This plate is both the base and the main circuit board of a small two-wheeled robot. Coordinates start at the middle of the axle, x along it, y forward; the axle is 5 mm above the plate's top.

- Wheels: 33 mm diameter, from x = ±35.6 to ±42.6. Motors lie on the plate out to x = ±33.6.
- M2 screws: standoffs at (±32.5, 21.5) and (±32.5, −22.5), motor clamps at (±25, ±9.6), caster at (±7.1, −37.3).
- Motor plugs: six 0.5 mm square pins each, 2 mm apart along y, centred at (±7.55, 0).
- USB socket: flat legs at x = ±4.32, y = −38.1 and −41.9.
- Obstacle sensors: backs centred at (±27.2, 28.4), facing outward and 40° forward of x. Four 0.45 mm square legs stand 1.8 mm behind, at ±0.9 and ±3.3 mm across.
- The caster pushes up with 11 N.
- The robot turns within a 105 mm circle.

One plate has to carry circuits and loads, so it is 1.6 mm FR4, etched and routed. The caster's 11 N acts 27.7 mm behind the rear clamp screws: 305 N mm on a section about 65 mm wide gives 11 MPa, which is little for FR4.

The outline is a polygon whose corners stay within a 95 mm circle. That leaves room in the turning circle. Notches 35 mm long let the wheels stand inside it. They clear the wheel's inner face by 1 mm and its tread by 1.8 mm at the plate's top, and still support the motors over their full length.

Screw holes are 2.2 mm. The 0.5 mm square motor pins measure 0.71 mm across corners and pass through 0.9 mm holes; the sensor legs get 0.8 mm. The USB legs are flat, so they get slots, 1.2 × 0.6 mm. Six more 2.2 mm holes lie near the nose.

The model, in CadQuery:

```python
"""Chassis board. x and y start at the middle of the axle; z = 0 is the plate's underside, 6.6 mm below the axle."""

import cadquery as cq

PCB = 1.6
M2_CLEAR = 2.2
POST_X, POST_FRONT_Y, POST_REAR_Y = 32.5, 21.5, -22.5
CHASSIS_CORNERS = [(13.8, 44.5), (30, 36.8), (36.3, 29.3)]
CHASSIS_HALF_W, NOTCH_X, NOTCH_HALF_L, NOTCH_R, POINT_R = 43.2, 34.6, 17.5, 1, 0.4
NOSE_HOLES = [(-20, 39.1), (-7, 42.3), (7, 42.3), (20, 39.1), (-20.5, 32.5), (18.5, 32.5)]
MOTOR_X = 33.6
GEARBOX_L = 9
CAN_L = 15
MOTOR_L = GEARBOX_L + CAN_L
END_BOSS_H = 1
ENCODER_T = 0.8
ENCODER_AT = MOTOR_L + END_BOSS_H + ENCODER_T
EAR_X = 25
EAR_Y = 9.6
CASTER_Y, CASTER_SCREW_X = -37.3, 7.1
PITCH = 2
PIN = 0.5
PLUG_COLUMNS = 6
PLUG_HOLE = 0.9
PLUG_AT = ENCODER_AT + PIN / 2
USB_Y = -41.1
USB_LEGS = [(side * 4.32, y) for side in (-1, 1) for y in (3, -0.8)]
EYE_AT = (27.2, 28.4)
EYE_HEADING = 40
EYE_LEGS = (-3.3, -0.9, 0.9, 3.3)
EYE_LEG_BACK = 1.8
LEG_HOLE = 0.8


def both(x, y):
    """A point and its mirror image across the centre line."""
    return [(-x, y), (x, y)]


def row(count, pitch):
    return [(k - (count - 1) / 2) * pitch for k in range(count)]


def spots(place, points):
    """Where points of a part fall on its board."""
    return [(place * cq.Location((x, y, 0))).toTuple()[0][:2] for x, y in points]


FRONT_POSTS, REAR_POSTS = both(POST_X, POST_FRONT_Y), both(POST_X, POST_REAR_Y)
COVER_SCREWS = [(side * EAR_X, end * EAR_Y) for side in (-1, 1) for end in (-1, 1)]
CASTER_SCREWS = both(CASTER_SCREW_X, CASTER_Y)
PLUG_PINS = [pin for y in row(PLUG_COLUMNS, PITCH) for pin in both(MOTOR_X - PLUG_AT, y)]
EYES = [
    cq.Location((x, y, 0), (0, 0, 1), turn)
    for (x, y), turn in zip(both(*EYE_AT), (180 - EYE_HEADING, EYE_HEADING))
]
EYE_FEET = [(-EYE_LEG_BACK, y) for y in EYE_LEGS]


def chassis_outline():
    quarter = [*CHASSIS_CORNERS, (CHASSIS_HALF_W, NOTCH_HALF_L), (NOTCH_X, NOTCH_HALF_L)]
    right = quarter + [(x, -y) for x, y in reversed(quarter)]
    return [(-x, y) for x, y in right] + right[::-1]


board = (
    cq.Workplane("XY")
    .polyline(chassis_outline())
    .close()
    .extrude(PCB)
    .edges("|Z")
    .filter(lambda e: abs(abs(e.Center().x) - NOTCH_X) < 0.01)
    .fillet(NOTCH_R)
    .edges("|Z")
    .filter(lambda e: abs(abs(e.Center().x) - CHASSIS_HALF_W) < 0.01)
    .fillet(POINT_R)
)

result = (
    board.faces(">Z")
    .workplane(origin=(0, 0, PCB))
    .pushPoints(FRONT_POSTS + REAR_POSTS + COVER_SCREWS + CASTER_SCREWS + NOSE_HOLES)
    .hole(M2_CLEAR)
    .pushPoints(PLUG_PINS)
    .hole(PLUG_HOLE)
    .pushPoints([foot for eye in EYES for foot in spots(eye, EYE_FEET)])
    .hole(LEG_HOLE)
    .pushPoints([(x, USB_Y + y) for x, y in USB_LEGS])
    .slot2D(1.2, 0.6, 90)
    .cutThruAll()
)
```
